Where the lead leaves a waterproof RC servo, a seal must close the notch in the end wall and hold three 1.2 mm wires that lie side by side. With x outward from the wall's inner face and z from the lead's axis, the wall is 1.29 mm thick and the notch 5.4 mm wide, from the case joint at z -1.5 up to z 1.0, with 0.8 mm corner radii; the joint's gasket passes underneath as far as x 0.66 and needs a roof 0.4 mm above the joint, and inside the wall the lower cover also rises to that height. The servo is tilted through a tight chassis opening lead first, so outside the wall nothing may stand above z 1.3 or more than 5 mm beyond its outer face. Mud, water and tugs on the lead; 100,000 a year.

Everything here seals by squeeze, so the part is moulded in NBR and oversize where it touches. The neck is 5.8 mm wide in a 5.4 mm notch and 0.4 mm too tall for it, so closing the lower cover presses it home. Each 1.2 mm wire has its own round hole of 1.05 mm, which grips it and seals all round it. The holes stand at a pitch of 1.6 mm, with 0.55 mm of rubber between them; the wires part to pass through. Side by side in one passage with a slot 0.6 mm high, two touching wires would leave a gap about 0.16 mm wide and 0.3 mm deep above and below, along which water can creep in.

The underside is stepped by 0.4 mm as far as x 0.66. That step is the missing piece of roof over the gasket, which would otherwise lose its squeeze at the notch.

Flanges 0.9 mm thick on both faces of the wall hold against tugs. They lap it by 0.6 mm at the sides. The inner one also laps the top; the outer one stops at z 1.1, level with the sleeve, so that the servo can tilt through the opening. The sleeve runs out 3.4 mm to ease the bend of the wires.

The part in FreeCAD (millimetres):

```python
"""Grommet. Along x from the inner face of the end wall; its stepped underside completes the gland of the lower gasket.
The outer flange laps the wall at its sides only, and ends level with the sleeve."""

import math
import FreeCAD as App
import Part
from FreeCAD import Vector

LENGTH = 40.1
WIDTH = 20.1
DRAFT = 0.5
LOWER_SEAM, UPPER_SEAM = 4.2, 24.4
CASE_TAPER = (UPPER_SEAM - LOWER_SEAM) * math.tan(math.radians(DRAFT))
END_X = (LENGTH - WIDTH) / 2  # centre of each eight-sided end of the room
SEAL_HALF = 9.12
GLAND_W = 0.78
GLAND_ABOVE = 0.4
CASE_ROOM = 8.85
WIRE_D, LEAD_Z = 1.2, 5.7
NOTCH_W, NOTCH_H, NOTCH_R = 5.4, 2.5, 0.8
SIDE_SQUEEZE, TOP_SQUEEZE, WIRE_GRIP = 0.2, 0.4, 0.15
WIRE_PITCH = 1.6  # wider than the wires, so that rubber closes round each of them
FLANGE_T, FLANGE_LAP, SLEEVE_L, SLEEVE_W, SLEEVE_H = 0.9, 0.6, 3.4, 5.4, 2.2
LIP_HALF = SEAL_HALF - GLAND_W / 2


def wire_holes(x, length):
    """A round hole for each of the three wires, narrower than the wire so that it seals and holds it."""
    return [
        Part.makeCylinder((WIRE_D - WIRE_GRIP) / 2, length, Vector(x, y, 0), Vector(1, 0, 0))
        for y in (-WIRE_PITCH, 0, WIRE_PITCH)
    ]


def block(x, length, width, foot, top):
    """A block along x with its two upper edges rounded."""
    box = Part.makeBox(length, width, top - foot, Vector(x, -width / 2, foot))
    edges = [
        e for e in box.Edges
        if e.CenterOfMass.z > top - 1e-6 and abs(e.CenterOfMass.y) > width / 2 - 1e-6
    ]
    return box.makeFillet(NOTCH_R, edges)


def sleeve_outline(x, inset):
    """The rounded outline of the sleeve at x, drawn in by inset."""
    r = NOTCH_R - inset
    arcs = []
    for i, (side, up) in enumerate(((1, 1), (-1, 1), (-1, -1), (1, -1))):
        centre = Vector(x, side * (SLEEVE_W / 2 - NOTCH_R), up * (SLEEVE_H / 2 - NOTCH_R))
        angles = [math.radians(90 * i + a) for a in (0, 45, 90)]
        arcs.append([centre + Vector(0, r * math.cos(a), r * math.sin(a)) for a in angles])
    edges = []
    for i, points in enumerate(arcs):
        edges.append(Part.Arc(*points).toShape())
        edges.append(Part.LineSegment(points[2], arcs[(i + 1) % 4][0]).toShape())
    return Part.Wire(edges)


wall = (LENGTH + CASE_TAPER) / 2 - END_X - CASE_ROOM
below, above = LOWER_SEAM - LEAD_Z, LOWER_SEAM + NOTCH_H + TOP_SQUEEZE - LEAD_Z
flanges = ((-FLANGE_T, below + GLAND_ABOVE, above + FLANGE_LAP), (wall, below, SLEEVE_H / 2))

neck = block(0, wall, NOTCH_W + 2 * SIDE_SQUEEZE, below, above)
parts = [block(x, FLANGE_T, NOTCH_W + 2 * FLANGE_LAP, foot, top) for x, foot, top in flanges]

sleeve_x = wall + FLANGE_T
sleeve = Part.makeLoft(
    [
        sleeve_outline(sleeve_x, 0),
        sleeve_outline(sleeve_x + SLEEVE_L, SLEEVE_L * math.tan(math.radians(DRAFT))),
    ],
    True,
    True,
)
grommet = neck.multiFuse(parts + [sleeve]).removeSplitter()

gland = Part.makeBox(LIP_HALF + GLAND_W - CASE_ROOM, 2 * NOTCH_W, GLAND_ABOVE, Vector(0, -NOTCH_W, below))
grommet = grommet.cut(gland)
for hole in wire_holes(-FLANGE_T, 2 * FLANGE_T + wall + SLEEVE_L):
    grommet = grommet.cut(hole)

result = grommet.removeSplitter()
Part.show(result)
```
